A drone's 4.2 kg battery slides along a flat tray on two runners, and this rail keeps one of them down and in line. Measured from the tray's centreline, the runner's edge is at 82 mm, and it is 2.5 mm thick. The rail is fixed by four M3 screws at 87 mm, spaced 55 mm apart. If the aircraft tips over, the battery's 41 N hangs on the two rails. People push the battery in with gloves on, often slightly askew, and grit gets in. Both sides should take the same part, so 200 are made a year.

The rail needs a lip over the runner and a wall beside it. I mill it from 6061-T6: grit would soon wear a plastic edge, and the load of 21 N a side is trifling.

It is 180 mm long, 11 mm wide and 5 mm high. A rebate 2.8 mm high clears the 2.5 mm runner by 0.3 mm. Its wall stands 82.5 mm from the centreline, 0.5 mm off the runner, and the 2.2 mm lip reaches 2.5 mm over the runner's edge.

A battery held askew would jam at a square mouth, so the rebate's wall flares by 3 mm over the last 15 mm. It flares at both ends, because turning the rail half round then makes it fit the other side. The screw holes are 3.4 mm. At the end holes the flare still leaves 1.2 mm of wall.

CAD program (FreeCAD, mm):

```python
"""Battery guide."""

import FreeCAD as App
import Part
from FreeCAD import Vector

CLEAR = {2: 2.4, 2.5: 2.9, 3: 3.4, 4: 4.5}
GUIDE = (9, 180, 5)
GUIDE_LIP = (4, 2.8)
GUIDE_SCREWS = (-82.5, -27.5, 27.5, 82.5)
GUIDE_FLARE = (3, 15)


def both_sides(points, about="y"):
    """An outline from its one half, mirrored about the x or y axis."""
    return points + [(-x, y) if about == "y" else (x, -y) for x, y in points[::-1]]


def make_battery_guide():
    """Its lip, on the -x side, lies over the battery's runner; the rebate under the lip flares at both ends.

    x = 0 lies 86 mm out from the tray's centreline, and z = 0 on the tray.
    """
    wall, end = 1 - GUIDE[0] / 2, GUIDE[1] / 2
    width = GUIDE[0] + GUIDE_LIP[0] - 2
    guide = Part.makeBox(width, GUIDE[1], GUIDE[2], Vector(GUIDE[0] / 2 - width, -end, 0))
    guide = guide.makeFillet(3, [e for e in guide.Edges if e.BoundBox.ZLength > GUIDE[2] / 2])

    outline = both_sides([(wall, end - GUIDE_FLARE[1]), (wall + GUIDE_FLARE[0], end), (-GUIDE[0], end)], "x")
    points = [Vector(x, y, 0) for x, y in outline]
    rebate = Part.Face(Part.makePolygon(points + points[:1])).extrude(Vector(0, 0, GUIDE_LIP[1]))
    guide = guide.cut(rebate)

    holes = [Part.makeCylinder(CLEAR[3] / 2, GUIDE[2] + 2, Vector(1, y, -1)) for y in GUIDE_SCREWS]
    return guide.cut(holes).removeSplitter()


result = make_battery_guide()
Part.show(result)
```
